This bar closes the top of a lifting portal and takes the crane's pull, 8.9 kN upward at its middle. 300 a year, welded into the frame, then powder coated.

Datum is the bar's mid-length. Two uprights of 80 x 80 x 5 tube, with 8 mm corner radii, meet its underside at x = ±255. A 10 mm gusset runs 100 mm inward from each upright's inner face along that underside. On top, a plate 286 mm long and 52 mm wide, centred, brings in the pull of the lifting eye and needs a flat seat. Plates 5 mm thick close the bar's ends, with their outer faces at x = ±300.

Once these are welded on, the bar is sealed. Only the uprights have an opening to the outside, so weld gas must find its way into them.

The uprights set the width: a bar of 80 mm square tube meets them wall on wall, so the load passes straight from one to the other. I use 80 x 80 x 5 tube in S235, sawn to 590 mm. Its ends are then flush with the uprights' outer faces at 295 mm, and the end plates bring the total to 600 mm.

If the whole pull acted at one point in the middle, the moment would be 4.46 kN x 0.255 m = 1.14 kN m, which is 34 MPa in this section. Between its 8 mm corners the top face has 64 mm of flat, enough for the 52 mm plate and a weld along each side.

Two 5 mm holes in the lower wall, one over the middle of each upright, let the weld gas out. They are the only drilling.

The part in FreeCAD (millimetres):

```python
"""Top bar."""

import FreeCAD as App
import Part
from FreeCAD import Vector

BEAM = 80
BEAM_R = 8
BEAM_WALL = 5
PLATE_T = 5
PORTAL_W = 600
TOP_BAR_L = PORTAL_W - 2 * PLATE_T
UPRIGHT_X = (TOP_BAR_L - BEAM) / 2  # the end plates stand proud of the uprights
VENT = 5


def rounded_bar(length, width, height, radius):
    box = Part.makeBox(length, width, height, Vector(-length / 2, -width / 2, -height / 2))
    long_edges = [e for e in box.Edges if e.BoundBox.XLength > length / 2]
    return box.makeFillet(radius, long_edges)


def tube(length, width, height, wall, radius):
    outer = rounded_bar(length, width, height, radius)
    inner = rounded_bar(length, width - 2 * wall, height - 2 * wall, radius - wall)
    return outer.cut(inner)


bar = tube(TOP_BAR_L, BEAM, BEAM, BEAM_WALL, BEAM_R)
for x in (-UPRIGHT_X, UPRIGHT_X):
    bar = bar.cut(Part.makeCylinder(VENT / 2, BEAM, Vector(x, 0, -BEAM)))

result = bar
Part.show(result)
```
